A key lock in a cabinet door turns this part to catch behind a fixed strip. Datum: lock axis, on the shoulder that the part seats against; distances forward are towards the door's front.

- Drive: an 8 mm square on the lock's plug, clamped by an M6 screw.
- The lock housing has a fixed lug, 2 high, spanning 30° between radii of 8.3 and 10.5, on the side away from the strip, from 30° to 60° below the line that runs from the axis straight away from it. The part must stop against it at both ends of a 90° turn.
- The strip's edge is 20 from the axis, and its rear face is 2.3 forward of the datum. A wall stands 31 from the axis.
- At least 5 of overlap when locked, and fully clear when turned.
- The door may stand slightly open as the key turns.
- Turned by hand, indoors; 30,000 a year.

The strip is 2.3 forward of the seat, so a flat part would leave the door loose. A crank brings the tongue 1.7 forward, which leaves 0.6 for paint and bend scatter. The crank is at 20°, shallow enough to form in the same progressive die that pierces and cuts the part.

It is 2 mm steel DC01, zinc plated, with an 8.1 square hole. The tongue is 20 wide and reaches 29.3 from the axis. This gives 9.3 of overlap and stays short of the wall. Turned by 90°, its side is only 10 from the axis, well clear of the strip. The last 5 slopes back at 15°, so the tongue slides in behind the strip and draws a slightly open door shut.

A notch of 120° in the round hub, cut to radius 8, leaves the 30° lug exactly 90° of travel. Rounded corners at the tip keep it from snagging.

The model, in build123d:

```python
"""Cam, as locked: z = 0 is the seat, +z points to the rear and +x to the strip."""

from math import radians, tan
from build123d import *

T = 0.8  # sheet of the fixed strip; the cam's own is CAM_T
DOOR_D = 15
LOCK_L = 18
LOCK_TURN, LUG_ANGLE, SQUARE = 90, 30, 8
CAM_T, CAM_R, CAM_NOTCH_R, CAM_TIP_R, CAM_HOLE = 2, 10, 8, 4, SQUARE + 0.1
CAM_NOTCH = LOCK_TURN + LUG_ANGLE
CAM_Y = LOCK_L + 0.1
CAM_OFFSET = CAM_Y - (DOOR_D + T + 0.6)  # the tongue leaves room for paint and for the scatter of the bends
CAM_CRANK, CAM_GRIP, CAM_RAMP = 14, 24, 5
TONGUE = CAM_T / 2 - CAM_OFFSET
CAM_PATH = [(-CAM_R, CAM_T / 2), (CAM_CRANK, CAM_T / 2), (CAM_CRANK + CAM_OFFSET / tan(radians(20)), TONGUE),
            (CAM_GRIP, TONGUE), (CAM_GRIP + CAM_RAMP, TONGUE + CAM_RAMP * tan(radians(15)))]


def folded(path, thickness=T, radius=None):
    """Section of a sheet folded along its middle line."""
    with BuildSketch() as section:
        with BuildLine():
            FilletPolyline(*path, radius=(radius or thickness) + thickness / 2)
        trace(line_width=thickness)
    return section.sketch


def sector(inner, outer, start, angle):
    with BuildSketch() as ring:
        with BuildLine():
            CenterArc((0, 0), (inner + outer) / 2, start, angle)
        trace(line_width=outer - inner)
    return ring.sketch


def cam_outline(length):
    """Hub and tongue; the ends of the hub's notch meet the lug of the lock."""
    with BuildSketch() as outline:
        Rectangle(length, 2 * CAM_R, align=(Align.MIN, Align.CENTER))
        fillet(outline.vertices().group_by(Axis.X)[-1], CAM_TIP_R)
        Circle(CAM_R)
        add(sector(CAM_NOTCH_R, CAM_R + 1, 180 - CAM_NOTCH / 2, CAM_NOTCH), mode=Mode.SUBTRACT)
    return outline.sketch


with BuildPart() as cam:
    with BuildSketch(Plane.XZ):  # cranked, with a lead-in ramp at the tip
        add(folded(CAM_PATH, CAM_T))
    extrude(amount=CAM_R, both=True)
    tip = cam.faces().sort_by(Axis.X)[-1]
    fillet(tip.edges().sort_by(SortBy.LENGTH)[:2], CAM_TIP_R)
    with BuildSketch():
        add(cam_outline(2 * CAM_GRIP))
        RectangleRounded(CAM_HOLE, CAM_HOLE, CAM_T / 2, mode=Mode.SUBTRACT)
    extrude(amount=CAM_R, both=True, mode=Mode.INTERSECT)

result = cam.part
```
